This piece joins a stepper's 8 mm shaft to the 6.35 mm journal of a ball screw, carries 1.26 N m both ways without play and turns at up to 1,500 rpm. Measured from the motor's mounting face, the shaft ends at 21 mm, the journal runs from 22 to a shoulder at 32.2 mm, a locknut up to 16.3 mm across starts at 32.5 mm, and a bearing block faces you at 36 mm, in front of which at least 2 mm must stay open for a key to the locknut. It is put in through a 38.2 mm bore, has to draw the loosely held motor onto the screw's axis, and must come off for service; 1,500 a year, indoors.

No play and a motor that must be centred both point to a rigid clamp. A flexible coupling would leave the motor where it hangs. I turn it from 6061, 20 mm in diameter and 25 mm long, with both bores cut in one chucking so that they share an axis.

The 8 mm bore is 13 mm deep and holds 12.5 mm of shaft. The 6.35 mm bore stops on the screw's shoulder. Beyond that the end is opened to 17 mm, 1.3 mm deep, to reach over the locknut while keeping 2.5 mm clear of the block.

One 1 mm slit runs along the piece, with an M3 screw across it at each end. A cross slit through half the section frees one jaw from the other, so each grips its own shaft. With 1 kN in a screw, the lever about the uncut side roughly doubles it at the journal: 0.15 × 2,000 N × 6.35 mm = 1.9 N m, above the 1.26 N m needed.

The part in FreeCAD (millimetres):

```python
"""Coupling. The motor's end is z = 0; the long slit opens toward +y, and the screw heads look along +x."""

import FreeCAD as App
import Part
from FreeCAD import Vector

EDGE = 0.3  # broken edges and the mouths of small holes
LEAD_IN = 0.5  # chamfers round the outside of both ends
CLEARANCE = {3: 3.4, 4: 4.5, 5: 5.5}
MOTOR_SHAFT_D = 8
COUPLING_D = 20
COUPLING_L = 25
SLIT = 1
MOTOR_BORE_L = 13
HOOD_D, HOOD_L = 17, 1.3  # its end reaches over the locknut
CLAMP_THREAD = 3
CLAMP_OFFSET = 6.5
CLAMP_SEAT = 3
CLAMP_CBORE = 5.8
CLAMP_ZS = (COUPLING_L / 4, 3 * COUPLING_L / 4)
DRIVE_END_D = 6.35


def turned(outline):
    """A solid of revolution about z from (radius, z) points."""
    points = [Vector(x, 0, z) for x, z in outline]
    face = Part.Face(Part.makePolygon(points + points[:1]))
    return face.revolve(Vector(0, 0, 0), Vector(0, 0, 1), 360)


r, big, small, floor = COUPLING_D / 2, MOTOR_SHAFT_D / 2, DRIVE_END_D / 2, COUPLING_L - HOOD_L
coupling = turned([(big + EDGE, 0), (r - LEAD_IN, 0), (r, LEAD_IN), (r, COUPLING_L - LEAD_IN), (r - LEAD_IN, COUPLING_L), (HOOD_D / 2, COUPLING_L), (HOOD_D / 2, floor),
                   (small + EDGE, floor), (small, floor - EDGE), (small, MOTOR_BORE_L), (big, MOTOR_BORE_L), (big, EDGE)])
long_slit = Part.makeBox(SLIT, COUPLING_D, COUPLING_L, Vector(-SLIT / 2, 0, 0))
coupling = coupling.cut(long_slit).removeSplitter()
# the cross slit frees one jaw from the other
cross_slit = Part.makeBox(COUPLING_D, 2 * COUPLING_D, SLIT, Vector(0, -COUPLING_D, (COUPLING_L - SLIT) / 2))
coupling = coupling.cut(cross_slit).removeSplitter()

along_x = Vector(1, 0, 0)
for z in CLAMP_ZS:
    thread = Part.makeCylinder(CLAMP_THREAD / 2, r, Vector(-r, CLAMP_OFFSET, z), along_x)
    clearance = Part.makeCylinder(CLEARANCE[CLAMP_THREAD] / 2, r, Vector(0, CLAMP_OFFSET, z), along_x)
    cbore = Part.makeCylinder(CLAMP_CBORE / 2, r, Vector(CLAMP_SEAT, CLAMP_OFFSET, z), along_x)
    coupling = coupling.cut(thread).cut(clearance).cut(cbore)

result = coupling.removeSplitter()
Part.show(result)
```
